Customers bolt their grippers to this part, the last on our robot arm, so its front must follow ISO 9409-1-50-4-M6. It may be 90 mm across. The payload is 4 kg, but a stopped wrist can put 85 Nm through it.

Behind it is the wrist's body, whose end face lies 16.7 mm behind the tool face. It has a 66 mm bore, four M4 threads on a 76 mm circle at 45° to the axes, and a 3 mm dowel at x = -38. A clear status ring, 85 mm inside, 90 mm outside and 3 mm thick, lies on that face. It is glued to your part, and an O-ring in the body's end face, on an 87 mm circle, seals against it. It is lit by lamps at radius 26 on a 60 mm circuit board. The board hangs from your part, 19.7 mm behind the tool face, on 6 mm posts with M3 studs at (0, 19), (-25, 0) and (0, -25).

Water must not get through. One per arm, 1000 a year.

The standard fixes the front: a 63 mm boss, a 31.5 mm recess, four M6 threads on a 50 mm circle and a 6 mm dowel hole. A second such hole, a quarter turn on, takes a pressed-in pin.

The rest is nearly all round and must run true with the boss, so it is turned from 6061-T6, then milled and anodised. A 65.9 mm pilot enters the body by 2 mm, and the 3 mm dowel sets the angle. The M4 heads sink into counterbores outside the boss, just below the shoulder, so a tool may also reach round the boss.

The M6 threads are blind, with about 3 mm of metal left under the drill tips, so no water follows a tool's screws. The M4 holes run right through, so their screws must have an O-ring under the head. At the rim, the status ring's glue and the body's O-ring keep water out.

The pilot's skirt stands between lamps and status ring. Eight slots, 6 mm wide, let the light through. The board's three M3 threads are in the back face, 6 mm in front of the board.

The part in build123d (millimetres):

```python
"""Tool flange. Z runs toward the tool: the end face of the wrist's body is at z = 37.5, the tool face at z = 54.2."""

import functools
import math
from dataclasses import dataclass
from build123d import *

FLANGE_OFFSET = 113.2
PITCH = {2: 0.4, 3: 0.5, 4: 0.7, 5: 0.8, 6: 1}
CLEAR = {2: 2.4, 3: 3.4, 4: 4.5, 5: 5.5}
COUNTERBORE = {3: 6, 4: 8}
LEAD_IN = 0.5
PILOT_PLAY = 0.05
TIGHT = 0.015
GEAR_PILOT = 1.5
CAPTIVE_WASHER = {3: (7, 0.5), 5: (10, 1)}  # ISO 10673: across, thickness
KEY_SUNK = 1.3
RUNNING_GAP = 0.3
BAND_SEAT = 2
LAND = 1.5
DUST_LAP = 1
BAND_UNDER, BAND_SUNK = 0.02, 0.5  # a tube band as moulded: its bore's share under its seat, and its outside under the neck
SNAP_RING = (1.8, 1.2)
BEARING_FIT = 0.005
BEARING_WIDTH = 7
SEAL_WIDTH = 4
HOUSING_WALL = 3.7
CAP_DRAW = 0.15
POST_THREAD = (3, 7)
RATCHET_SHEET = 1.5
PCB = 1.6
RATCHET_Z = 12
LEVER_RATIO = 3
SOLENOID = (12, 16, 30)
FRICTION_SHEET = 0.8
NUT_Z = 16.6
ENCODER_Z = 22
SPACER = 10
DRIVER_Z = ENCODER_Z + PCB + SPACER
DISC_Z = (RATCHET_Z - FRICTION_SHEET, RATCHET_Z + RATCHET_SHEET)
CLUTCH_TOP = DISC_Z[1] + FRICTION_SHEET
TUBE_STEP = 0.5
GAP_PAD = (1.5, 1.2)


@dataclass(frozen=True)
class Joint:
    """One size of joint. Z runs from the output face to the cap, and the side port faces +X."""
    name: str
    radius: float  # barrel
    neck: float  # radius at the output ring and at the port
    port_z: float
    port_x: float
    ring: float  # thickness of the output ring
    mouth: float  # where the housing begins
    rim: tuple  # slanted opening: far side, port side
    trim: float  # trim ring on the far side
    top: float
    crown: float  # radius of the cap's edge
    dish: float  # radius of the cap's sunken face
    seat: float  # underside of the cap at its screws
    post_r: float
    post_angles: tuple
    bolt: int  # link bolts
    bolt_length: float
    bolt_r: float
    key: float  # length of the round keys
    pilot: float
    band_seat: float  # radius under the bands
    gear_size: int  # strain wave unit
    gear_r: float
    gear_z: tuple  # output face, outer race, back
    spline_r: float
    cup_r: float
    screw: int
    fixing: tuple  # gear to housing: circle radius, screw length
    output: tuple  # flange to gear: circle radius, screw length, height of the head's seat
    journal: float  # input bearings' bore radius
    hollow: float  # the input shaft's bore radius
    lip: float  # radius of the shaft seal's track
    front_z: float
    floor: float  # bottom of the gear's seat
    stator_r: float  # motor
    stator_z: tuple
    rotor_r: tuple
    deck: float
    hub: float  # shaft radius at the ratchet
    cone: tuple  # the slip clutch's disc springs: sheet, free and fitted height
    tube: tuple  # centre tube radii
    standoffs: tuple
    board_r: float
    cooled: bool  # the driver board lies on a boss of the housing
    contacts: tuple  # side by side in its plugs: for each pole of the motor line, for each phase

    eye = property(lambda s: CAPTIVE_WASHER[s.bolt][0] + 0.5)
    key_r = property(lambda s: s.neck - KEY_SUNK - s.key)
    band_r = property(lambda s: (s.band_seat * (1 - BAND_UNDER), s.neck - BAND_SUNK))
    land_top = property(lambda s: s.ring + CAPTIVE_WASHER[s.bolt][1])
    dust_z = property(lambda s: (s.land_top - LAND + RUNNING_GAP, s.mouth + DUST_LAP))
    band_top = property(lambda s: s.dust_z[1] + BAND_SEAT)
    flange_top = property(lambda s: s.gear_z[0] + GEAR_PILOT)
    bore = property(lambda s: s.radius - HOUSING_WALL)
    race = property(lambda s: s.journal + 6)
    race_seat = property(lambda s: s.race - BEARING_FIT)
    rear_z = property(lambda s: s.floor - 1.5 - BEARING_WIDTH)
    seal_z = property(lambda s: s.rear_z - SNAP_RING[1] - 0.5 - SEAL_WIDTH)
    tail = property(lambda s: s.journal - 1.5)
    band = property(lambda s: s.mouth + BAND_SEAT - s.ring - RUNNING_GAP)
    clutch_r = property(lambda s: s.hub + 4.5)
    shim = property(lambda s: round(NUT_Z - CLUTCH_TOP - 2 * s.cone[2], 1))
    nut_r = property(lambda s: s.hub - 0.5)
    nut_rim = property(lambda s: s.hub + 5)
    magnet_r = property(lambda s: (s.hub + 1, s.hub + 6))
    hub_seat = property(lambda s: s.tube[1] - TUBE_STEP)
    guide_r = property(lambda s: s.hub + 9)
    stop_r = property(lambda s: s.hub + 7.5)
    plate_screw_r = property(lambda s: s.hub + 10.5)
    arm_y = property(lambda s: s.hub + 11)
    solenoid_x = property(lambda s: -s.hub - 13)
    pivot_x = property(lambda s: s.solenoid_x * LEVER_RATIO / (LEVER_RATIO - 1))
    tab_x = property(lambda s: s.solenoid_x - SOLENOID[0] / 2)
    lead_y = property(lambda s: s.stator_r - 4)
    plate_r = property(lambda s: s.hub + 15.5)
    board_edge = property(lambda s: s.board_r - 12)
    post_top = property(lambda s: s.seat - CAP_DRAW)
    cooler_z = property(lambda s: s.deck + DRIVER_Z - GAP_PAD[1])
    bolt_depth = property(lambda s: s.bolt_length - s.ring + 2 * PITCH[s.bolt])
    fixing_depth = property(lambda s: s.gear_z[1] + s.fixing[1] - s.floor + 2 * PITCH[s.screw])
    feed_plug = property(lambda s: [net for net in POWER for _ in range(s.contacts[0])])
    motor_plug = property(lambda s: [net for net in PHASES for _ in range(s.contacts[1])])
    rim_angle = property(lambda s: math.degrees(math.atan2(s.rim[1] - s.rim[0], 2 * s.radius)))


SMALL = Joint("Small", radius=45, neck=43, port_z=59, port_x=47, ring=5, mouth=10, rim=(66, 106), trim=12, top=120, crown=8, dish=27.5, seat=113,
              post_r=36.5, post_angles=(60, 180, 300), bolt=3, bolt_length=14, bolt_r=36.5, key=8, pilot=31.5, band_seat=41.4,
              gear_size=17, gear_r=40, gear_z=(6.5, 15.5, 32.5), spline_r=30, cup_r=21.5, screw=3, fixing=(37, 25), output=(27, 12, 0.5),
              journal=12.5, hollow=9.5, lip=14, front_z=1, floor=35, stator_r=32, stator_z=(35.5, 51.5), rotor_r=(14, 19), deck=57, hub=11, cone=(0.45, 1.05, 0.65), tube=(6.5, 8),
              standoffs=((25, 19), (-14, 28.5), (-14, -28.5), (25, -19)), board_r=36, cooled=False, contacts=(1, 1))
END_R, END_FACE, END_BORE, STATUS_WIDTH, STATUS_R = 45, 37.5, 33, 3, 42.5
TOOL_FACE = FLANGE_OFFSET - SMALL.port_z
TOOL_BOSS, TOOL_RECESS, TOOL_CIRCLE, TOOL_THREAD, TOOL_DOWEL = (63, 6.5), (31.5, 6), 50, (6, 8), (6, 7)  # ISO 9409-1-50-4-M6
TOOL_ANGLES = (45, 135, 225, 315)
TOOL_SCREW_R = 38
TOOL_SCREW_Z = 43.5
TOOL_PILOT = 2
TOOL_PIN_ANGLE = 90
TOOL_EDGE = 3
FLANGE_DOWEL, FLANGE_DOWEL_AT = (3, 8), (-TOOL_SCREW_R, 0)  # clocks the tool flange
LIGHT_SLOT, LIGHT_ANGLES = 6, [side + a for side in (0, 90, 180, 270) for a in (-20, 20)]
IO_POSTS = ((0, 19), (-25, 0), (0, -25))
POWER = ("+48V", "GND")
PHASES = ("U", "V", "W")


def polar(r, angle):
    return r * math.cos(math.radians(angle)), r * math.sin(math.radians(angle))


def circle_of(r, angles):
    return [polar(r, a) for a in angles]


def taper(length, angle):
    return length * math.tan(math.radians(angle))


def broken(points):
    """Outline through (r, z) corners; a third number chamfers that corner."""
    out = []
    for k, (r, z, *size) in enumerate(points):
        for other in (points[k - 1], points[(k + 1) % len(points)]) if size else ():
            share = size[0] / math.dist((r, z), other[:2])
            out.append((r + (other[0] - r) * share, z + (other[1] - z) * share))
        out += [] if size else [(r, z)]
    return out


def half_section(points):
    """Sketch to revolve about Z."""
    with BuildSketch(Plane.XZ) as sketch:
        with BuildLine():
            Polyline(*broken(points), close=True)
        make_face()
    return sketch.sketch


def drill_depth(d, depth):
    """Full-diameter depth of the tap drill under a thread."""
    return depth + 1.6 * PITCH[d]


@functools.cache
def tapped_hole(d, depth):
    """Cutter for a blind thread that runs down from z = 0."""
    core, end = (d - PITCH[d]) / 2, drill_depth(d, depth)
    with BuildPart() as hole:
        revolve(half_section([(0, 0), (d / 2, 0), (d / 2, -depth), (core, -depth), (core, -end), (0, -end - taper(core, 20))]), Axis.Z)
    return hole.part


def tool_flange_outside():
    back, shoulder = END_FACE + STATUS_WIDTH, TOOL_FACE - TOOL_BOSS[1]
    return [(END_BORE - PILOT_PLAY, END_FACE - TOOL_PILOT, LEAD_IN), (END_BORE - PILOT_PLAY, END_FACE), (STATUS_R - 0.1, END_FACE, 0.3), (STATUS_R - 0.1, back), (END_R, back),
            (END_R, shoulder), (TOOL_BOSS[0] / 2, shoulder), (TOOL_BOSS[0] / 2, TOOL_FACE, LEAD_IN)]


back, recess = END_FACE + STATUS_WIDTH, TOOL_FACE - TOOL_RECESS[1]
with BuildPart() as flange:
    revolve(half_section([(0, back), (END_BORE - 2, back), (END_BORE - 2, END_FACE - TOOL_PILOT), *tool_flange_outside(),
                          (TOOL_RECESS[0] / 2, TOOL_FACE, LEAD_IN), (TOOL_RECESS[0] / 2, recess), (0, recess)]), Axis.Z)
    fillet(flange.edges().filter_by(GeomType.CIRCLE).group_by(SortBy.RADIUS)[-1].sort_by(Axis.Z)[-1], TOOL_EDGE)
    with Locations(Plane.XY.offset(TOOL_FACE)):
        with Locations(*circle_of(TOOL_CIRCLE / 2, TOOL_ANGLES)):
            add(tapped_hole(*TOOL_THREAD), mode=Mode.SUBTRACT)
            CounterSinkHole(TOOL_THREAD[0] / 2, TOOL_THREAD[0] / 2 + LEAD_IN, 1, 90)
        with Locations((TOOL_CIRCLE / 2, 0)):
            Hole(TOOL_DOWEL[0] / 2, TOOL_DOWEL[1])
        with Locations(polar(TOOL_CIRCLE / 2, TOOL_PIN_ANGLE)):
            Hole(TOOL_DOWEL[0] / 2 - TIGHT, TOOL_DOWEL[1])
        with Locations(*circle_of(TOOL_SCREW_R, TOOL_ANGLES)):
            CounterBoreHole(CLEAR[4] / 2, COUNTERBORE[4] / 2, TOOL_FACE - TOOL_SCREW_Z)
    with BuildSketch(Plane.XY.offset(back)):  # light ways to the status ring
        with Locations(*[Rot(0, 0, a) * Pos(TOOL_SCREW_R, 0) for a in LIGHT_ANGLES]):
            Rectangle(20, LIGHT_SLOT)
    extrude(amount=-STATUS_WIDTH - TOOL_PILOT, mode=Mode.SUBTRACT)
    with Locations(*[Pos(x, y, back) * Rot(180, 0, 0) for x, y in IO_POSTS]):
        add(tapped_hole(*POST_THREAD), mode=Mode.SUBTRACT)
    with Locations(Pos(*FLANGE_DOWEL_AT, END_FACE) * Rot(180, 0, 0)):
        Hole(FLANGE_DOWEL[0] / 2 + 0.01, FLANGE_DOWEL[1] / 2 + 0.5)

result = flange.part
```
